Design the spring bolt of a door latch. Depth counts inward from the faceplate's front. The plate is 1.2 mm thick and 25.4 mm wide, and its hole will be cut to your shape. Behind it runs a tube of 20.4 mm bore. From 21 mm on, fixed lugs leave lanes only along the tube's wall, more than 7.5 mm from the axis: 10.6 mm wide above and below, 7.4 mm on each flank.

The bolt must stand out at least 10 mm, slide in fully, latch by itself as the door shuts, and hold the door on its other side. There, a flat link pulls it: a T-head 11 mm wide and 1.2 mm thick, 2.9 to 5.7 mm deep and 2.75 to 3.95 mm off the axis, on a 6 mm neck. A 5.4 mm spring, centred 4.5 mm off the axis on the bevel's side, ends at 25 mm and is 25 mm long when fitted. Expect a 500 N knock, 4 mm outside the plate. 200,000 a year.

Bevel, pocket, slot and guides in one piece make this a zinc die casting, tumbled and chromed for wear against the strike.

The nose is 19 mm round and stands out 12 mm. A flat 6.3 mm from the axis holds the door, and a curved bevel on the other side rides over the strike. The 20.1 mm head stops behind the faceplate.

A knock 4 mm outside the plate wants to tip the bolt, so three prongs carry its guidance back to 19 mm: 10 mm wide above and below, 6.4 mm on the bevel's side, all within the free lanes. The plate then takes about 625 N and the prongs 125 N.

The spring sits in a 6 mm pocket whose floor is level with the plate's face. The T-slot opens toward the flat side, so one side slide in the die forms it, with 0.25 mm of play on each side of the link, 0.2 mm toward the axis and 0.5 mm ahead of the T-head. A core from behind lightens the nose.

CAD program (FreeCAD, mm):

```python
"""Bolt."""

import math

import FreeCAD as App
import Part
from FreeCAD import Vector

THROW = 12
FACE_T = 1.2
BARREL_D = 22
BARREL_T = 0.8
BOLT_D, BOLT_FLAT, BOLT_PLAY = 19, 6.3, 0.15
BEVEL_CREST, BEVEL_FOOT, BEVEL_EDGE_R = 10.2, 8.6, 0.4
BOLT_HEAD_D, BOLT_END = BARREL_D - 2 * (BARREL_T + BOLT_PLAY), 8.2  # as free as the nose, so that the faceplate bears the strike's load
SKIRT_END, SKIRT_R, SKIRT_WIDE, SKIRT_NARROW = 19, 7.9, 10, 6.4  # prongs that guide the bolt and run in the free lanes along the tube's wall
POCKET_D, POCKET_Z = 6, 0
CORE_X, CORE_W, CORE_H, CORE_Z = -0.6, 3.2, 13, -7  # coring of the bolt
CASE_T = 1
CASE_GAP = 8
SPRING_Y = (CASE_GAP + CASE_T) / 2
SLOT_PLAY = 0.25
RETRACTOR_T = 1.2
NECK_W, NECK_L, T_HEAD_W, T_HEAD_L = 6, 2.5, 11, 2.8

Z_AXIS = Vector(0, 0, 1)


def tan(degrees):
    return math.tan(math.radians(degrees))


def lowest_face(shape):
    return min(shape.Faces, key=lambda face: face.CenterOfMass.z)


def bolt_section(play, z):
    radius = BOLT_D / 2 + play
    corner_r = 1 + play
    x = BOLT_FLAT + play - corner_r
    y = math.sqrt((radius - corner_r) ** 2 - x**2)
    angle = math.degrees(math.atan2(y, x))
    upper = Part.makeCircle(corner_r, Vector(x, y, z), Z_AXIS, 0, angle)
    back = Part.makeCircle(radius, Vector(0, 0, z), Z_AXIS, angle, 360 - angle)
    lower = Part.makeCircle(corner_r, Vector(x, -y, z), Z_AXIS, 360 - angle, 360)
    flat = Part.makeLine(Vector(x + corner_r, -y, z), Vector(x + corner_r, y, z))
    return Part.Wire([upper, back, lower, flat])


def rounded_rectangle(width, height, radius, z):
    x, y = width / 2 - radius, height / 2 - radius
    arcs = [
        Part.makeCircle(radius, Vector(cx, cy, z), Z_AXIS, angle, angle + 90)
        for cx, cy, angle in ((x, y, 0), (-x, y, 90), (-x, -y, 180), (x, -y, 270))
    ]
    edges = []
    for arc, following in zip(arcs, arcs[1:] + arcs[:1]):
        edges += [arc, Part.makeLine(arc.Vertexes[-1].Point, following.Vertexes[0].Point)]
    return Part.Wire(edges)


def drafted_block(width, height, radius, depth, taper):
    """Block with rounded corners that narrows from z = 0 to z = depth."""
    inset = abs(depth) * tan(taper)
    start = rounded_rectangle(width, height, radius, 0)
    end = rounded_rectangle(width - 2 * inset, height - 2 * inset, radius - inset, depth)
    return Part.makeLoft([start, end], True, True)


def t_slot_section(grow, x):
    neck = NECK_W / 2 + SLOT_PLAY + grow
    head = T_HEAD_W / 2 + SLOT_PLAY + grow
    top = BOLT_END + NECK_L + grow
    shoulder = BOLT_END - NECK_L + grow
    bottom = BOLT_END - NECK_L - T_HEAD_L - 2 * SLOT_PLAY - grow
    points = [
        (-head, bottom), (head, bottom), (head, shoulder), (neck, shoulder),
        (neck, top), (-neck, top), (-neck, shoulder), (-head, shoulder),
    ]
    return Part.makePolygon([Vector(x, y, z) for y, z in points + points[:1]])


length = SKIRT_END - FACE_T

# head, round with the prongs
bolt = Part.makeCylinder(BOLT_HEAD_D, BOLT_END - FACE_T, Vector(0, 0, FACE_T))
for angle, width in ((90, SKIRT_WIDE), (180, SKIRT_NARROW), (270, SKIRT_WIDE)):  # prongs above, below and on the bevel's side
    prong = drafted_block(BOLT_D / 4, width, 0.5, SKIRT_END - BOLT_END, 1)
    prong = prong.translated(Vector(SKIRT_R + BOLT_D / 8, 0, BOLT_END))
    bolt = bolt.fuse(prong.rotated(Vector(0, 0, 0), Z_AXIS, angle))
envelope = Part.makeCone(
    BOLT_HEAD_D / 2, BOLT_HEAD_D / 2 - length * tan(0.5), length, Vector(0, 0, FACE_T)
)
bolt = bolt.common(envelope)

nose_length = THROW + FACE_T
nose = Part.makeLoft(
    [bolt_section(0, FACE_T), bolt_section(-nose_length * tan(0.6), FACE_T - nose_length)],
    True,
    True,
)
bolt = bolt.fuse(nose)

# bevel
foot = Vector(-BEVEL_FOOT, -BOLT_D, 0)
tip = Vector(BOLT_FLAT, -BOLT_D, -THROW)
bevel_arc = Part.Arc(foot, Vector(0, -BOLT_D, -BEVEL_CREST), tip).toShape()
bevel_outline = Part.makePolygon([
    tip,
    Vector(BOLT_FLAT, -BOLT_D, -THROW - 1),
    Vector(-BOLT_D, -BOLT_D, -THROW - 1),
    Vector(-BOLT_D, -BOLT_D, FACE_T),
    Vector(-BOLT_D / 2 - 0.1, -BOLT_D, FACE_T),
    foot,
])
bevel = Part.Face(Part.Wire([bevel_arc] + bevel_outline.Edges)).extrude(Vector(0, 2 * BOLT_D, 0))
bolt = bolt.cut(bevel).removeSplitter()
bolt = bolt.makeFillet(BEVEL_EDGE_R, lowest_face(bolt).Edges)

pocket_l = BOLT_END - POCKET_Z
pocket = Part.makeCone(
    POCKET_D / 2, POCKET_D / 2 + pocket_l * tan(2), pocket_l, Vector(-SPRING_Y, 0, POCKET_Z)
)
bolt = bolt.cut(pocket)

core = drafted_block(CORE_W, CORE_H, 1.4, CORE_Z - BOLT_END, 1.5)
core = core.makeFillet(0.6, lowest_face(core).Edges)
bolt = bolt.cut(core.translated(Vector(CORE_X, 0, BOLT_END)))

# T-slot
slot_x = CASE_GAP / 2 - RETRACTOR_T - SLOT_PLAY
t_slot = Part.makeLoft(
    [t_slot_section(0, slot_x), t_slot_section(BOLT_D / 2 * tan(2.2), slot_x + BOLT_D / 2)],
    True,
    True,
)
bolt = bolt.cut(t_slot)

result = bolt.removeSplitter()
Part.show(result)
```
